This part takes charging current from a dock's sprung arm into an outdoor robot: 8 A at 29.2 V, in rain and dust.

Datum is the outer face of an insulating block, 76 × 32 mm and 16 mm thick. Two contacts sit 24 mm apart on its centre line, each in a 6.1 mm hole. Round each hole the outer face has a recess 9.5 mm in diameter and 1.2 mm deep for an O-ring, 6 × 1.5 mm, which you must cover and squeeze. Behind the block, two M6 nuts, 5.2 mm high each, clamp the cable's lug between them.

The arm arrives a few millimetres off centre, so offer it a target at least 16 mm across. Neighbouring contacts must stay 5 mm apart. We fit 400 a year.

Current, weather and a wandering dock arm ask for a broad, conductive button on a stud. Copper bar, turned and threaded in one piece, has no joint between the touching face and the cable's lug. Five micrometres of nickel protect it from tarnish.

The head is 18 mm across: more than the 16 mm target, and still 6 mm from its neighbour. It is 4 mm thick, with 0.8 mm chamfers on both edges. Its flat underside covers the 9.5 mm recess all round and presses the O-ring from 1.5 to 1.2 mm, a 20% squeeze.

The M6 stud is 30 mm long. Block and two nuts take 16 + 10.4 = 26.4 mm, so 3.6 mm remain for the lug and the thread's end.

The model, in CadQuery:

```python
"""Charge contact. A copper button on an M6 stud, for the dock's sprung arm."""

import cadquery as cq

CONTACT_L = 30

button = cq.Workplane("XY").circle(18 / 2).extrude(4).edges("%CIRCLE").chamfer(0.8)
stud = cq.Workplane("XY").circle(6 / 2).extrude(-CONTACT_L).faces("<Z").edges().chamfer(0.8)
contact = button.union(stud)

result = contact
```
